Inside a robot's base, a 60 mm cable conduit lies in a rolling loop that lengthens and shortens as the robot turns. Its upper run sags where it grows long and needs something to slide on.

1. The run follows a radius of 304 mm about the robot's vertical axis. It needs support from −20° to 80°.
2. Three posts with flat 20 mm tops and M6 threads stand at a radius of 345 mm, at 0°, 15° and 75°.
3. The conduit's underside normally runs 14 mm above the post tops. With its cables it weighs about 3 kg a metre.
4. Turning parts beside the post tops reach out to a radius of 265 mm, and a fixed drum wall stands at 358 mm. Clamps that hold the run pass overhead, 6 mm above the post tops.
5. The conduit slides on and off both ends at every swing and must not catch.
6. 1,000 a year.

The conduit covers radii from 274 to 334 mm, and the posts stand outside it. A flat arc from 274 to 354 mm carries the one and reaches the other. It stays 9 mm clear of the turning parts and 4 mm clear of the drum, or 3 mm at the outer corners of its bent ends. The screw heads begin at a radius of 340 mm, so the conduit passes 6 mm inside them.

The arc runs from −21° to 81°. Both ends are bent down 40° over a 24 mm lip, so the returning conduit climbs a ramp and never meets a cut edge.

The load is small: 0.54 m of conduit weighs about 16 N. Mild steel sheet of 3 mm bends by only a fifth of a millimetre or so over the longest gap, and leaves 11 mm under the conduit in its normal run and 3 mm under the passing clamps.

Laser cutting and two bends need no tooling. Zinc plating protects the surface, where sliding would soon rub paint off.

The model, in build123d:

```python
"""Glide shelf. Carries the upper run of the conduit's loop where its rolling bend never comes. Both ends are turned down"""

import math
from build123d import *

def polar(radius, *angles):
    return [(radius * math.cos(math.radians(a)), radius * math.sin(math.radians(a))) for a in angles]


CENTRE = [(0, 0)]
CLEARANCE = {3: 3.4, 4: 4.5, 5: 5.5, 6: 6.6, 8: 9, 10: 11, 12: 13.5, 16: 17.5}
SADDLE_R = 345
SHELF_IN = 274
SHELF_OUT = 354
SHELF_ENDS = (-21, 81)
SHELF_SHEET = 3
SHELF_POSTS = (0, 15, 75)


def on_z(z, way=1, x=0, y=0):
    return Plane((x, y, z), x_dir=(1, 0, 0), z_dir=(0, 0, way))


def outline(corners):
    """A sketch through corners (x, y) or (x, y, radius)."""
    with BuildSketch() as sketch:
        Polygon(*[c[:2] for c in corners], align=None)
        for x, y, radius in (c for c in corners if len(c) == 3 and c[2]):
            fillet(sketch.vertices().sort_by_distance((x, y, 0))[0], radius)
    return sketch.sketch


def discs(d, at=CENTRE):
    with BuildSketch() as sketch:
        with Locations(*at):
            Circle(d / 2)
    return sketch.sketch


def pad(plane, sketch, height, draft=0, mode=Mode.ADD):
    faces = (plane * sketch).faces()
    add([Solid.extrude_taper(f, plane.z_dir * height, draft) if draft else Solid.extrude(f, plane.z_dir * height) for f in faces], mode=mode)


def cut(plane, sketch, height, draft=0):
    pad(plane, sketch, height, draft, Mode.SUBTRACT)


def sector(radius, middle, half):
    return discs(2 * radius) & outline([(0, 0), *polar(2 * radius, middle - half, middle, middle + half)])


def flat(sketch, thick):
    pad(Plane.XY, sketch, thick)


def pierced(plane, sketch, thick):
    cut(plane.offset(1), sketch, -thick - 2)


def lip(start, end, angle, long, thick):
    """An edge of a flat sheet, which lies to its left, bent down to a radius of 1.5 thicknesses."""
    along, root = Vector(end) - Vector(start), Vector(*start, -1.5 * thick)
    edge = Face(Wire.make_polygon([(*start, 0), (*end, 0), (*end, thick), (*start, thick)]))
    axis = Axis(root, along)
    add([Solid.revolve(edge, angle, axis), Solid.extrude(edge, along.normalized().cross(Vector(0, 0, long))).rotate(axis, angle)])


SHELF_EDGES = [polar(SHELF_IN, angle) + polar(SHELF_OUT, angle) for angle in SHELF_ENDS]

first, last = SHELF_ENDS
with BuildPart() as part:
    flat(sector(SHELF_OUT, (first + last) / 2, (last - first) / 2) - discs(2 * SHELF_IN), SHELF_SHEET)
    for edge in (SHELF_EDGES[0], SHELF_EDGES[1][::-1]):
        lip(*edge, 40, 24, SHELF_SHEET)
    pierced(on_z(SHELF_SHEET), discs(CLEARANCE[6], polar(SADDLE_R, *SHELF_POSTS)), SHELF_SHEET)

result = part.part
```
